Between a piston and the rocker that bends a robot finger's middle joint runs a push rod with a bought ball-jointed end at each side, and this is its shank. The joints' centres must stand 24.1 mm apart, adjustable by a few tenths at assembly; each end piece has an M2 male thread that runs from 3.3 to 8.0 mm from its centre. With the finger bent, the shank lies partly between two plates 3.2 mm apart; it carries up to 594 N in compression and is also pulled when the finger opens, indoors and dry, and 800 are needed a year.

Length and thread are nearly given; the diameter is the choice. The plates allow less than 3.2 mm, so I take drawn 3 mm bar, which needs no turning on its outside. It is parted off at 15.1 mm with broken edges, and drilled and tapped at both ends.

The shank then starts 4.5 mm from each joint's centre, with 3.5 mm of thread engaged. The threads are 4.5 mm deep, so there is 1 mm left to shorten the rod at either side. Half a turn shifts the length by 0.2 mm.

The weakest section is the ring round the thread: 3 mm outside, 2 inside, 3.9 mm2. With 594 N that makes 151 MPa, which drawn 303 stainless bears. Buckling is no concern at this length: Euler's limit is about 13 kN. Stainless needs only passivating against rust.

The part in build123d (millimetres):

```python
"""Rocker rod."""

from build123d import *

EDGE = 0.15
ROD_D = 3.0
ROD_SETBACK = 4.5
ROCKER_ROD_L = 24.1
ROD_THREAD = 4.5


def corners(*points):
    return Face(Wire.make_polygon(points))


def turned(*profile, at=Plane.XY, mode=Mode.ADD):
    """Revolves a profile of (diameter, z) about the z axis of a plane."""
    revolve(at.location * (Plane.XZ * corners(*[(d / 2, z) for d, z in profile])), Axis(at.origin, at.z_dir), mode=mode)


def tapped(at, way, d, depth):
    """A blind tapped hole, with the drilled run-out under its thread."""
    core = d - PITCH[d]
    turned((0, 0), (d, 0), (d, depth), (core, depth), (core, depth + 2 * PITCH[d]), (0, depth + 2 * PITCH[d] + 0.3 * core), at=Plane(at, z_dir=way), mode=Mode.SUBTRACT)


PITCH = {1.6: 0.35, 2: 0.4, 2.5: 0.45, 3: 0.5}


def sleeve(outside, bore, length, edge=EDGE):
    with BuildPart() as piece:
        turned((bore, 0), (outside - 2 * edge, 0), (outside, edge), (outside, length - edge), (outside - 2 * edge, length), (bore, length))
    return piece.part


length = ROCKER_ROD_L - 2 * ROD_SETBACK
with BuildPart() as rod:
    add(sleeve(ROD_D, 0, length))
    for z, way in ((0, 1), (length, -1)):
        tapped((0, 0, z), (0, 0, way), 2, ROD_THREAD)

result = rod.part
```
